- Outer cover of a robot's wheel. It hides the shaft's end and clip and holds a light ring in place.
- No fastener may show, yet it must come off for service when the ring beneath it is levered up.
- Datum in mm: h outward along the wheel's axis, from the robot's centre.
- Hub: web from h 43.4 to 45 with four slots, 2.1 x 3.8, centred at (±11, ±5). A raised middle of radius 10 reaches h 48.8.
- Under the web: screw heads up to h 41.2, which stand still while the wheel turns.
- Shaft end: h 50.6.
- Light ring: flange top at h 46.1; upright lip with an inner radius of 24.4, top at h 47.5.
- Keep below h 54.
- Knocks from pets, and falls of 0.5 m with a 0.4 kg robot.
- Required: 100,000 a year.

A snap fit through the hub's slots keeps the outside plain. ABS bends enough for it and gives a good show surface. But the hooks' roots are 1.6 thick on a roof of 1.2, and only up to about 0.7 would keep the dome free of sink marks. So the dome's outside gets a matt, spark-eroded texture, VDI 3400 no. 30, to hide them. The rim's side has no draft and stays smooth, behind the ring's lip.

The cap is a shallow dome 1.2 thick, level with the ring at h 47.5 and rising to h 52. That leaves 0.2 over the shaft's end. Its rim goes down to the ring's flange and keeps it down, with less than 0.1 of play.

Four hooks, 3.5 wide, reach through the slots and catch under the web. Going in, each bends 0.45 over about 6.5 of length at 1.5 thickness: 1.5 × 1.5 × 0.45 / 6.5² = 2.4% strain. The catches slope at 45°, so that they slip out when the ring is levered up. At 20° they would hold harder, but ABS on the hub's PC-ABS has a friction of about 0.5, more than tan 20° = 0.36, so they would tend to lock and the hooks might break. At a modulus of 1800 MPa each hook springs back with 3.5 × 1.5² × 1800 × 0.024 / (6 × 6.5) = 8.7 N and lets go at 8.7 × (1 + 0.5) / (1 − 0.5) = 26 N, so the four still hold about 100 N against knocks.

Two slides form the catches. The gate is under the roof of a notch 0.7 high in the rim's foot, where its stub neither shows nor lifts the cap.

The part in CadQuery (millimetres):

```python
"""Wheel cap."""

import math
import cadquery as cq

SHUT_OFF = 4
RING_IN = 24.4
CAP_RIM = 47.5
CAP_TOP = 52
RING_T = 1.1
CAP_T = 1.2
CAP_NOTCH_W, CAP_NOTCH_H = 5, 0.7  # the cap's gate is sunk in the foot of its rim, below the light ring's edge
WEB_H = 45
WEB_T = 1.6
HOOK_X, HOOK_Y, HOOK_W, HOOK_T, BARB, CATCH_SLOPE = 12, 5, 3.5, 0.9, 0.5, 45


def tan(angle):
    return math.tan(math.radians(angle))


SIDES = (1, -1)


def four(x, y):
    return [(a * x, b * y) for a in SIDES for b in SIDES]


def rib(length, thick, height, draft):
    """A drafted rib along x, with its crest on z = 0."""
    grow = height * tan(draft)
    return (
        cq.Workplane("XY", origin=(0, 0, -height))
        .rect(length + 2 * grow, thick + 2 * grow)
        .extrude(height, taper=draft)
    )


def cap_notch(length):
    """The notch for the cap's gate, from inside the rim outward"""
    return rib(CAP_NOTCH_W, length, 2 * CAP_NOTCH_H, SHUT_OFF).translate(
        (0, RING_IN - 2 + length / 2, WEB_H + RING_T + CAP_NOTCH_H)
    )


edge, land, notch = RING_IN - 0.1, WEB_H + RING_T, cap_notch(3)
dome = (edge ** 2 + (CAP_TOP - CAP_RIM) ** 2) / (2 * (CAP_TOP - CAP_RIM))
under = CAP_TOP - dome + math.sqrt((dome - CAP_T) ** 2 - (edge - 1.4) ** 2)
catch, root = WEB_H - WEB_T, CAP_TOP - CAP_T - 0.8
barb = catch - BARB * tan(CATCH_SLOPE)  # the catch is steep enough to beat friction, so the cap lets go when the light ring is levered up
hook = [(HOOK_X - HOOK_T - 0.1, root), (HOOK_X - HOOK_T, catch - 1.6), (HOOK_X - 0.2, catch - 1.6), (HOOK_X + BARB, barb - 0.3),
        (HOOK_X + BARB, barb), (HOOK_X, catch), (HOOK_X, WEB_H + 0.1), (HOOK_X + BARB, WEB_H + 0.1), (HOOK_X + BARB + 0.1, root)]

cap = (
    cq.Workplane("XZ")
    .moveTo(0, CAP_TOP)
    .radiusArc((edge, CAP_RIM), dome)  # spark-eroded matt, to hide sink marks over the hooks
    .lineTo(edge, land)
    .lineTo(edge - 1.3, land)
    .lineTo(edge - 1.4, under)
    .radiusArc((0, CAP_TOP - CAP_T), -(dome - CAP_T))
    .close()
    .revolve(360, (0, 0), (0, 1))
    .cut(notch)
)
for x, y in four(1, HOOK_Y):
    cap = cap.union(
        cq.Workplane("XZ", origin=(0, y, 0))
        .polyline([(x * r, h) for r, h in hook])
        .close()
        .extrude(HOOK_W / 2, both=True)
    )

result = cap
```
